Running free on a 2 mm steel axle inside a crank generator, this gear passes 0.045 N m at about 1,450 rpm and must raise the speed 3.6 times towards the alternator. It is driven by an acetal wheel of 47 teeth (module 0.6, 20°, profile shift −0.3) at z 8.5 to 12.0, and drives an acetal pinion of 13 teeth (same module, shift +0.3) at z 3 to 8, both at 18 mm centres, z being measured along the axle. Below, the casing has its floor at z 2.5 and a thrust boss 5.2 mm across that ends at z 3.6; above, the next part on the axis begins at z 13.2. The gears are greased, and 100,000 are made a year.

Both centres are 18 mm, so with module 0.6 each pair has 60 teeth in all. The gear therefore joins a 13-tooth pinion to a 47-tooth wheel. It is moulded in one piece from PA6, which meets acetal at both meshes.

The driving wheel pushes on the small teeth with 0.045 / 0.0039 = 11.5 N. Over 3.5 mm of width, with a form factor of 0.3, that is about 18 MPa at the root. A shift of +0.3 thickens these teeth.

The wheel is 3.5 mm wide and ends at z 7.3, 1.2 mm below the driving wheel. It is cored to a 1.7 mm web, so that it cools evenly and stays round. The 2.2 mm bore runs 0.2 mm loose on the axle, and each end has 0.2 mm of thrust play.

Three pads at 4 mm radius take the mould's gates. They lie outside the thrust boss, so a gate mark cannot rub on it.

The model, in CadQuery:

```python
"""Second gear. Here z 0 is its lower end, which lies at z 3.8 along the axle."""

from math import acos, cos, pi, radians, sin, tan
import cadquery as cq

PLAY = 0.2
WIRE_D = 2
FINE = (0.6, 47, 13, 0.3)
BACKLASH = 0.12
SECOND_Z = 3.8
FACE = 3.5
WHEEL_GAP = 1.2
INPUT_Z = SECOND_Z + 2 * (FACE + WHEEL_GAP)
WEB = (0.9, 2.6)
GATE_R = 4  # the mould's gates lie on three pads beside the hub, clear of the casing's thrust boss


def rod(d, z0, z1, at=((0, 0),), draft=0):
    """Round bosses or holes, d across at z0 and drafted toward z1."""
    plane = cq.Plane(origin=(0, 0, z0), xDir=(1, 0, 0), normal=(0, 0, z1 - z0))
    return cq.Workplane(plane).pushPoints(at).circle(d / 2).extrude(abs(z1 - z0), taper=draft)


def teeth(module, count, shift, z0, z1):
    """A spur gear with involute teeth of 20 degrees and fully rounded roots, one tooth on x."""
    pitch, alpha = module * count / 2, radians(20)
    root, tip, base = pitch + module * (shift - 1.25), pitch + module * (shift + 1), pitch * cos(alpha)
    half = (module * (pi / 2 + 2 * shift * tan(alpha)) - BACKLASH / 2) / (2 * pitch) + tan(alpha) - alpha
    radii = [tip - 2 * module * k / 4 for k in range(4, -1, -1)]
    flank = [(r, half - tan(a) + a) for r in radii for a in [acos(min(base / r, 1))]]
    step = 2 * pi / count

    def at(k, r, a):
        return (r * cos(k * step + a), r * sin(k * step + a))

    outline = cq.Workplane("XY", origin=(0, 0, z0)).moveTo(*at(0, flank[0][0], -flank[0][1]))
    for k in range(count):
        rise, fall = [at(k, r, -a) for r, a in flank], [at(k, r, a) for r, a in flank[::-1]]
        outline = (
            outline.spline(rise[1:], includeCurrent=True)
            .threePointArc(at(k, tip, 0), fall[0])
            .spline(fall[1:], includeCurrent=True)
            .threePointArc(at(k, root, step / 2), at(k, radii[0], step - flank[0][1]))
        )
    return outline.close().extrude(z1 - z0)


def wheel(stage, face, web):
    """A stage's large wheel, cored from both sides down to its web."""
    module, count, _, shift = stage
    body = teeth(module, count, -shift, 0, face)
    for z0, z1 in zip((0, face), web):
        body = body.cut(rod(module * (count - 8.6), z0, z1, draft=3))
    return body.union(rod(7, web[0], 0, draft=1))


def gate_pads():
    at = [(GATE_R * cos(2 * pi * k / 3), GATE_R * sin(2 * pi * k / 3)) for k in range(3)]
    return rod(2, WEB[0], 0, at, 1)


def pinion(stage, z0, z1):
    module, _, count, shift = stage
    return teeth(module, count, shift, z0, z1)


length = INPUT_Z - PLAY - SECOND_Z
result = (
    wheel(FINE, FACE, WEB)
    .union(gate_pads())
    .union(pinion(FINE, WEB[1], length))
    .cut(rod(WIRE_D + PLAY, 0, length))
)
```
